For pushing bouts a 180 g robot needs a blade that gets under its rival and screens its own tyres. It comes off for other events.

- Seats: a flat centre seat slopes back at 52.8° to the floor. Datum: the point on its plane, at mid-width, 0.9 mm above the floor; x runs sideways, u up the slope.
- Two side seats turn back by 32.5° about lines along u at x ±24.6 mm.
- Flush M3 threads, countersunk to 3.6 mm at the mouth: (±12.7, 28.6) and (0, 22.9) on the centre seat; on each side seat, 10.1 mm out from its line at u 27.9.
- Support begins at u 15.2.
- Hinged arms between |x| 18.2 and 24.4 mm, above u 30, swing up and forward through the plane of the centre seat.
- The tyres' outer faces are at |x| 47 mm.
- The lower edge lies within 2 mm of the floor without touching it.
- Load: 100 N, horizontal, at the middle of the lower edge.
- Quantity: one.

The blade needs a thin edge that survives 100 N on a 15 mm overhang. Across the sheet the load is 100 × sin 52.8° = 80 N. In 1.5 mm aluminium, over an effective width of 30 mm, that gives 80 × 15.2 / (30 × 1.5² / 6) = 108 MPa. 5052-H32 yields at about 190 MPa and bends well at an inside radius of 1.5 mm.

One laser-cut blank with two bends makes all three facets. The wings reach about 50 mm from the middle, past the tyres. Their lower edges are cut on a slant in the blank, so that they run level with the floor once bent.

Above u 27.7 the centre narrows to a tab that tapers from 37 mm. The notches beside it let the arms swing through.

All five screws are countersunk, so nothing stands proud to catch a rival. The countersinks are 6.3 mm across and 1.15 mm deep, which the sheet can hold. Corners are rounded for hands.

The part in FreeCAD (millimetres):

```python
"""Plough. y is the brief's u. The origin lies on the front face, 1.5 ahead of the brief's datum, square to the centre seat.
The front faces meet at x = ±25, the seats behind them at ±24.6; w is measured from the front faces' line."""

import FreeCAD as App
import Part
from FreeCAD import Vector
from math import radians, sin, tan

SIDES = (-1, 1)  # right, left
SHEET_T, BEND_R, SLOPE, WING_BEND = 1.5, 1.5, 52.8, 32.5
FACET_W, NOTCH_U = 50.0, 27.7  # u runs up the slope, w out along a wing from its bend
TAB_W, TAB_TOP_W, TAB_U, TAB_R = 37.0, 34.6, 35.4, 2.5
WING_W, WING_TOP, WING_SHOULDER, WING_R = 30.8, (19.2, 38.8), (4.6, 32.8), 2.0
FACET_SCREWS = [(-12.7, 28.6), (12.7, 28.6), (0, 22.9)]
WING_SCREW = (10.5, 27.9)
CSK_HOLE, CSK_D = 4.0, 6.3  # takes an ISO 14581 M3 head
SETBACK = (BEND_R + SHEET_T) * tan(radians(WING_BEND / 2))
WING_RISE = sin(radians(WING_BEND)) / tan(radians(SLOPE))  # keeps a wing's lower edge level
WING_OUTLINE = [(SETBACK, 0), (WING_W, WING_W * WING_RISE), WING_TOP, WING_SHOULDER, (SETBACK, NOTCH_U)]
WING_AT = {s: App.Placement(Vector(s * FACET_W / 2, 0, 0), App.Rotation(Vector(0, 1, 0), s * WING_BEND)) for s in SIDES}
PLOUGH_HOLES = [App.Placement(Vector(x, u, 0), App.Rotation()) for x, u in FACET_SCREWS] + [
    WING_AT[s] * App.Placement(Vector(s * WING_SCREW[0], WING_SCREW[1], 0), App.Rotation()) for s in SIDES
]


def both_sides(half):
    """An outline from its left half."""
    return half + [(-x, y) for x, y in reversed(half)]


def sheet(outline):
    """A flat sheet with its front face on z = 0."""
    points = [Vector(x, y, 0) for x, y in outline]
    return Part.Face(Part.makePolygon(points + points[:1])).extrude(Vector(0, 0, -SHEET_T))


def corners_at(blank, points):
    """The corner edges of a sheet that lie at the given points."""
    return [e for e in blank.Edges
            if any(abs(e.CenterOfMass.x - x) + abs(e.CenterOfMass.y - y) < 0.01 for x, y in points)]


def facet_sheet():
    """The plough's centre facet between its two bends, with the tab that stands between the hinged arms."""
    half = [(FACET_W / 2 - SETBACK, 0), (FACET_W / 2 - SETBACK, NOTCH_U), (TAB_W / 2, NOTCH_U), (TAB_TOP_W / 2, TAB_U)]
    facet = sheet(both_sides(half))
    facet = facet.makeFillet(TAB_R, corners_at(facet, both_sides(half[3:])))
    return facet.makeFillet(0.5, corners_at(facet, both_sides(half[2:3])))


def wing_sheet():
    """The left wing beyond its bend."""
    wing = sheet(WING_OUTLINE)
    wing = wing.makeFillet(WING_R, corners_at(wing, WING_OUTLINE[1:3]))
    return wing.makeFillet(4 * WING_R, corners_at(wing, [WING_SHOULDER]))


def countersunk_hole():
    """The cutter for a countersunk hole, down from the origin."""
    down = Vector(0, 0, -1)
    csk_depth = (CSK_D - CSK_HOLE) / 2  # 90 degree countersink
    sink = Part.makeCone(CSK_D / 2, CSK_HOLE / 2, csk_depth, Vector(0, 0, 0), down)
    return sink.fuse(Part.makeCylinder(CSK_HOLE / 2, 2 * SHEET_T, Vector(0, 0, -csk_depth), down))


facet, wing = facet_sheet(), wing_sheet()
bend_x = FACET_W / 2 - SETBACK

section = Part.Face(Part.makePolygon([
    Vector(bend_x, 0, 0),
    Vector(bend_x, NOTCH_U, 0),
    Vector(bend_x, NOTCH_U, -SHEET_T),
    Vector(bend_x, 0, -SHEET_T),
    Vector(bend_x, 0, 0),
]))
bend = section.revolve(Vector(bend_x, 0, -BEND_R - SHEET_T), Vector(0, 1, 0), WING_BEND)
other_bend, other_wing = [s.mirror(Vector(0, 0, 0), Vector(1, 0, 0)) for s in (bend, wing)]
plough = facet.multiFuse([
    bend,
    wing.transformed(WING_AT[1].toMatrix()),
    other_bend,
    other_wing.transformed(WING_AT[-1].toMatrix()),
]).removeSplitter()

hole = countersunk_hole()
for at in PLOUGH_HOLES:
    plough = plough.cut(hole.transformed(at.toMatrix()))

result = plough
Part.show(result)
```
